- Belly half of the hard rim along one side of a foam toy quadcopter. It takes the knocks and lets the lights behind it show.
- Datum: disc centre, z = 0 at the seam with the other half, +z to the belly, angles from the nose.
- It may span 16.5° to 150°; nose and tail covers lie beyond.
- Foam: edge at radius 120 mm, seat at z = 6.8 from radius 117 mm outward. The seat runs on inward round each screw post, to 4.75 mm from the post's axis, with a 5 mm hole from there down to z = 3.5.
- Light strip on the foam's edge, out to radius 121.2 mm, z = 2.7 to 6.7.
- The other half brings four 3.2 mm screw posts, ending at z = 4, at radius 113.3 mm and 22.9°, 66.6°, 111.9° and 146.5°. Screws are 1.4 × 5 mm with 2.7 mm heads.
- It also brings seven hooks, 4 mm wide, at 23°, 44°, 67°, 90°, 112°, 129.5° and 146°. Their barbs reach from radius 123.1 to 123.85 mm and catch at z = 2.85.
- A 3 mm infrared lamp shines out at 83°, z = 1.15.
- 100,000 a year.

The arc is a thin curved channel that must bend in a knock and pass light, so it is injection moulded in smoky PP with a 0.8 mm wall. An outer radius of 125 mm leaves about 4 mm between foam and wall for the strip and its wires. The belly edge is rounded to 4.9 mm.

Four ears reach inward to the screw posts. Each has a cup whose 1 mm floor lies on the post at z = 4. The screw head ends at about z = 6.2, well below the face at z = 7.6.

Each hook catches on a ledge whose top is at z = 2.6, which leaves 0.25 mm of play. The ledges would be undercuts, so a slot through the face above each one lets the mould's steel reach its top in a straight pull.

A 3.4 mm window, open to the seam, lets the infrared lamp out.

The model, in CadQuery:

```python
"""Lower arc A."""

from math import cos, radians, sin
import cadquery as cq

SKIN = 0.8
DRAFT, FINE_DRAFT = 1, 0.6
CLEAR_D = 1.5
WELL_D = 3.2
CUP_D = 4.8
CUP_FLOOR = 1
FOAM_R = 120
RIM_SEAT = 6.8
DISC_R, ARC_IN_R, ARC_FROM, ARC_TO, ARC_BEND = 125, 117, 16.5, 150, 4.9
ARC_H = RIM_SEAT + SKIN
EARS = (22.9, 66.6, 111.9, 146.5)
EAR_PITCH_R = 113.3
EAR_R = 4.6
EAR_JOINT = 4
HOOKS, SLOT_R, SLOT_W, SLOT_L = (23, 44, 67, 90, 112, 129.5, 146), 123.1, 1.15, 5.6
HOOK_W = 4
LEDGE_H = 2.6
SIDE_EYE_AT = 83
SIDE_EYE_H = 1.15
EYE_WINDOW_D = 3.4


def polar(r, angle):
    return r * cos(radians(angle)), r * sin(radians(angle))


def turned(body, angle):
    return body.rotate((0, 0, 0), (0, 0, 1), angle)


def level(z):
    return cq.Workplane("XY", origin=(0, 0, z))


def screw_cups(shell, places, joint, top):
    """Wells for screw heads, sunk from a shell's face at top to its joint with the post."""
    cups = level(top - 0.3).pushPoints(places).circle(CUP_D / 2).extrude(joint - top + 0.3, taper=FINE_DRAFT)
    wells = level(top + 1).pushPoints(places).circle(WELL_D / 2).extrude(joint + CUP_FLOOR - top - 1, taper=FINE_DRAFT)
    holes = level(joint).pushPoints(places).circle(CLEAR_D / 2).extrude(CUP_FLOOR)
    return shell.union(cups).cut(wells).cut(holes)


EAR_PLACES = [polar(EAR_PITCH_R, a) for a in EARS]


def ear_plan(z, r, inner=ARC_IN_R):
    """One ear of the arc, blended into its inner edge."""
    blend = 1.5
    x, y = inner - 1.7, r + blend
    mid = blend * sin(radians(45))
    return (
        level(z)
        .moveTo(EAR_PITCH_R, r)
        .threePointArc((EAR_PITCH_R - r, 0), (EAR_PITCH_R, -r))
        .lineTo(x, -r)
        .threePointArc((x + mid, -y + mid), (x + blend, -y))
        .lineTo(inner + 1, -y)
        .lineTo(inner + 1, y)
        .lineTo(x + blend, y)
        .threePointArc((x + mid, y - mid), (x, r))
        .close()
    )


def arc_section(seat, bend, inset, inner):
    """The rim's section, solid, from radius inner outward; seat is where it lies on the foam, bend the radius of its edge."""
    r, top = DISC_R - inset, seat + SKIN - inset
    knee = (r - 0.05, top - bend + inset)
    return (
        cq.Workplane("XZ")
        .moveTo(*knee)
        .lineTo(r, 0)
        .lineTo(inner, 0)
        .lineTo(inner, top)
        .lineTo(DISC_R - bend - 0.1, top)
        .tangentArcPoint(knee, relative=False)
        .close()
    )


def arc_shell(seat, bend, inner, ear_r):
    """The curved channel with its end walls, and the ears."""
    rim = arc_section(seat, bend, 0, inner).revolve(ARC_TO - ARC_FROM, (0, 0), (0, 1))
    channel = arc_section(seat, bend, SKIN, ARC_IN_R - 1).revolve(ARC_TO - ARC_FROM - 0.8, (0, 0), (0, 1))
    foam = level(0).circle(FOAM_R + 0.4).extrude(seat, taper=DRAFT)
    shell = turned(rim, ARC_FROM).cut(turned(channel, ARC_FROM + 0.4)).cut(foam)
    ear = ear_plan(seat, ear_r, inner).extrude(SKIN)
    for a in EARS:
        shell = shell.union(turned(ear, a))
    return shell


def eye_window(height):
    """The opening on the rim's seam through which a side emitter shines."""
    r, x0, x1 = EYE_WINDOW_D / 2, DISC_R - SKIN - 0.4, DISC_R + 1
    window = (
        cq.Workplane("YZ", origin=(x0, 0, height))
        .circle(r)
        .extrude(x1 - x0)
        .union(level(height - 2).moveTo((x0 + x1) / 2, 0).rect(x1 - x0, 2 * r).extrude(2))
    )
    return turned(window, SIDE_EYE_AT)


def make_lower_arc_a():
    arc = arc_shell(RIM_SEAT, ARC_BEND, ARC_IN_R, EAR_R)
    arc = screw_cups(arc, EAR_PLACES, EAR_JOINT, ARC_H)

    # ledges for the hooks
    x0, x1 = SLOT_R + 0.2, DISC_R - 0.4
    ledge = level(0).moveTo((x0 + x1) / 2, 0).rect(x1 - x0, HOOK_W).extrude(LEDGE_H)
    slot = level(ARC_H).moveTo(SLOT_R + SLOT_W / 2, 0).rect(SLOT_W, SLOT_L).extrude(LEDGE_H - ARC_H, taper=DRAFT)
    for a in HOOKS:
        arc = arc.union(turned(ledge, a)).cut(turned(slot, a))

    return arc.cut(eye_window(SIDE_EYE_H))


result = make_lower_arc_a()
```
